Each ankle of our running humanoid is a universal joint: a steel cross between two forks. Four of these pins join them. Distances are from the joint's centre, along the pin.

- Cross: its face is at 14.5, with a 12 mm bore that ends at 9.5 and an M5 thread beyond it on the axis.
- Fork: a lined plain bush, 12 mm bore, from 15 to 22. Its 20 mm flange ends flush with the fork's outer face at 22.

The pin stays still in the cross, and the bush swings on it, up to 50° one way and 40° the other. In a hard landing the joint carries 4.7 kN, shared by two pins, so 2.35 kN on each. It must also keep the fork centred without pinching it. Road dust gets in. A worn pin must come out from outside. 160 a year.

A lined bush lasts only on a smooth, hard journal, and where dust gets in that means at least 350 HB. Quenched and tempered 42CrMo4 has only about 300, so the pin is turned from it, nitrided 0.3 mm deep to at least 550 HV, and then ground where the bush runs, to 11.96 mm.

It is a headed sleeve 14.6 mm long. The inner 5 mm sits in the cross's bore and takes the side load there. A 5.5 mm hole lets an M5 screw clamp the sleeve against the bottom of that bore, so the screw holds it in and the sleeve carries the shear. Taking out one screw from outside frees it.

From the cross's face to the middle of the bush is 4 mm, so the pin bends with 2,350 × 4 = 9.4 Nm. The hollow section has a modulus of 160 mm³, which gives 59 MPa.

The 18 mm head is 2 mm thick, and its underside lies at 22.1. That leaves 0.1 mm to the bush's flange: enough to turn freely, and little enough to keep the fork centred.

The model, in build123d:

```python
"""Ankle pin. z = 0 is its inner end, 9.5 from the joint's centre; z points outward, to the head."""

import math
from build123d import *

LEAD = 0.5
SLIP = 0.04
CLEARANCE = {2.5: 2.9, 3: 3.4, 4: 4.5, 5: 5.5, 6: 6.6, 8: 8.4}
ANKLE_BUSH = (12, 14, 7)
ANKLE_FORK = (15, 22)
CROSS_HALF = 14.5
CROSS_SEAT = 5
ANKLE_PIN_HEAD = (18, 2)
ANKLE_PLAY = 0.1
ANKLE_PIN_GRIP = ANKLE_FORK[1] - CROSS_HALF + CROSS_SEAT + ANKLE_PLAY + ANKLE_PIN_HEAD[1]


def turned(profile):
    """Revolves corners (diameter, z) about z."""
    revolve(Face(Wire.make_polygon([(d / 2, 0, z) for d, z in profile])), Axis.Z)


def broken(profile):
    """Corners (diameter, z), with a chamfer on those that have a third number."""
    out = []
    for k, (d, z, *size) in enumerate(profile):
        for d2, z2, *_ in (profile[k - 1], profile[(k + 1) % len(profile)]) if size else ():
            share = size[0] / math.hypot((d2 - d) / 2, z2 - z)
            out.append((d + (d2 - d) * share, z + (z2 - z) * share))
        out += [] if size else [(d, z)]
    return out


def ankle_pin_profile(stock=0):
    d, (head, high) = ANKLE_BUSH[0] - SLIP + 2 * stock, ANKLE_PIN_HEAD
    return broken([(head, ANKLE_PIN_GRIP, LEAD), (head, ANKLE_PIN_GRIP - high), (d, ANKLE_PIN_GRIP - high), (d, 0, LEAD + stock),
                   (CLEARANCE[5], 0), (CLEARANCE[5], ANKLE_PIN_GRIP)])


with BuildPart() as pin:
    turned(ankle_pin_profile())

result = pin.part
```
